Design the frame of a small servo claw, 2,400 a year for indoor use. Take the datum midway between the two gear axes, on the face toward the servo; x is across, y back to the wrist, z up. The servo's shaft is at x 12.25 and carries a 20 mm horn disc that sits level with the frame. Four M3 standoffs stand at 49.5 x 10 mm, centred on x 2.15. Three clamped bushes have 1.8 mm long pilots: 5 mm diameter at x -12.25, and 4 mm at x ±4.6, y -19.25. The wrist horn, M3 on a 14 mm circle with a centre screw, bolts to a face at y 23, centred on x 0, z 21. A sensor bracket needs three M3 screws at 8 mm pitch above the servo, which reaches z 41.7 and must lift 3.3 mm to come out. The servo's screws, into the standoffs, are driven from above. A jam at one fingertip puts up to 661 N on a 4 mm bush, and a 0.5 kg load hangs 105 mm from the wrist.

Everything sits on three faces around the servo, so one sheet folded twice does it: plate, wall and return flange. I use 2 mm 5052-H32, laser cut, which takes an inside bend radius equal to its thickness. The 1.8 mm pilots end inside that sheet, so their screws draw the collars tight.

A 22 mm window leaves 1 mm round the horn disc. The payload bends the plate most across this window: 4.9 N x 82 mm on about 29.5 x 2 mm gives 20 MPa. The bush seats are reamed together in one jig, since their spacing sets the linkage. How the sheet takes 661 N at a bush is to be tested.

The wall has eight holes on the 14 mm circle, so the claw can be set in eighths of a turn. The flange's underside is at z 46, which leaves 4.3 mm for the 3.3 mm lift once the sensor screws are out. It is 41.5 mm wide against the wall's 56.5, so a driver passes it to the outer screws.

The model, in CadQuery:

```python
"""Bracket."""

import math

import cadquery as cq

GEAR_CENTRES = 24.5
LINK_CENTRES = 9.2
LINK_DROP = 19.25  # link pivots ahead of the arm pivots
GEAR_X = GEAR_CENTRES / 2
LINK_X = LINK_CENTRES / 2
PLATE_T = 2  # bracket, arms and links
BEND_RATIO = 1  # inside bend radius over thickness, the least that 5052-H32 takes
M3_HOLE = 3.2
EYE_BORE = 4
LEAD_IN, LEAD_IN_ANGLE = 0.3, 90  # at reamed and tapped holes
SERVO_L = 40.4
SERVO_AXIS = 10.1  # output from the nearer end
SERVO_HOLES_X, SERVO_HOLES_Y = 49.5, 10
SERVO_MID = SERVO_AXIS - SERVO_L / 2
BRACKET_W = 56.5
BRACKET_X = GEAR_X + SERVO_MID  # the plate is centred on the servo
FRONT_Y, REAR_Y, TOP_Z = -24, 23, 48  # outside faces
NOSE_W, CORNER_Y, CORNER_R = 29, -11.5, 5
WINDOW_D = 22
WRIST_Z, WRIST_BORE, WRIST_PCD, WRIST_HOLES = 21, 8, 14, 8  # mates with a 25T disc horn: M3 on PCD 14
FLANGE_W, FLANGE_L = 41.5, 29
FLANGE_HOLE, FLANGE_PITCH, FLANGE_HOLES, FLANGE_EDGE = 3.4, 8, 3, 5
INSIDE_BEND = BEND_RATIO * PLATE_T
PLATE_BEND = (BEND_RATIO + 1) * PLATE_T  # outside radius
BASE_END = REAR_Y - PLATE_BEND
WALL_START, WALL_END = PLATE_BEND - PLATE_T, TOP_Z - PLATE_BEND
FLANGE_END = REAR_Y - FLANGE_L
STANDOFFS = [(BRACKET_X + i * SERVO_HOLES_X / 2, j * SERVO_HOLES_Y / 2) for i in (-1, 1) for j in (-1, 1)]
IDLER_SEAT = 5
BUSH_SEATS = [(-GEAR_X, 0, IDLER_SEAT), (-LINK_X, -LINK_DROP, EYE_BORE), (LINK_X, -LINK_DROP, EYE_BORE)]


def base_panel():
    left, right = BRACKET_X - BRACKET_W / 2, BRACKET_X + BRACKET_W / 2
    panel = (
        cq.Workplane("XY", origin=(0, 0, -PLATE_T))
        .polyline([(left, BASE_END), (left, CORNER_Y), (-NOSE_W / 2, FRONT_Y), (NOSE_W / 2, FRONT_Y),
                   (right, CORNER_Y), (right, BASE_END)])
        .close()
        .extrude(PLATE_T)
        .edges("|Z and (not >Y)")
        .fillet(CORNER_R)
        .faces(">Z")
        .workplane(origin=(0, 0, 0))
        .pushPoints([(GEAR_X, 0)])
        .hole(WINDOW_D)
        .pushPoints(STANDOFFS)
        .hole(M3_HOLE)
    )
    for x, y, d in BUSH_SEATS:
        panel = (
            panel.faces("<Z")
            .workplane(origin=(x, y, -PLATE_T))
            .cskHole(d, d + 2 * LEAD_IN, LEAD_IN_ANGLE)
        )
    return panel


def wall_panel():
    """The wall with the bend at its foot."""
    inside, outside = INSIDE_BEND * math.sqrt(0.5), PLATE_BEND * math.sqrt(0.5)
    return (
        cq.Workplane("YZ", origin=(BRACKET_X, 0, 0))
        .moveTo(BASE_END, -PLATE_T)
        .threePointArc((BASE_END + outside, WALL_START - outside), (REAR_Y, WALL_START))
        .lineTo(REAR_Y, WALL_END)  # the shoulders end where the bend starts
        .lineTo(REAR_Y - PLATE_T, WALL_END)
        .lineTo(REAR_Y - PLATE_T, WALL_START)
        .threePointArc((BASE_END + inside, WALL_START - inside), (BASE_END, 0))
        .close()
        .extrude(BRACKET_W / 2, both=True)
        .edges("|Y and >Z")
        .fillet(CORNER_R)
        .faces(">Y")
        .workplane(origin=(0, REAR_Y, WRIST_Z))  # on the jaws' centre line
        .hole(WRIST_BORE)
        .polarArray(WRIST_PCD / 2, 0, 360, WRIST_HOLES)
        .hole(M3_HOLE)
    )


def flange_panel():
    """The flange with the bend at the wall's crest."""
    inside, outside = INSIDE_BEND * math.sqrt(0.5), PLATE_BEND * math.sqrt(0.5)
    return (
        cq.Workplane("YZ", origin=(BRACKET_X, 0, 0))
        .moveTo(REAR_Y, WALL_END)
        .threePointArc((BASE_END + outside, WALL_END + outside), (BASE_END, TOP_Z))
        .lineTo(FLANGE_END, TOP_Z)
        .lineTo(FLANGE_END, TOP_Z - PLATE_T)
        .lineTo(BASE_END, TOP_Z - PLATE_T)
        .threePointArc((BASE_END + inside, WALL_END + inside), (REAR_Y - PLATE_T, WALL_END))
        .close()
        .extrude(FLANGE_W / 2, both=True)
        .edges("|Z and <Y")
        .fillet(CORNER_R)
        .faces(">Z")
        .workplane(origin=(0, FLANGE_END + FLANGE_EDGE, TOP_Z))
        .rarray(FLANGE_PITCH, 1, FLANGE_HOLES, 1)
        .hole(FLANGE_HOLE)
    )


result = base_panel().union(wall_panel()).union(flange_panel())
```
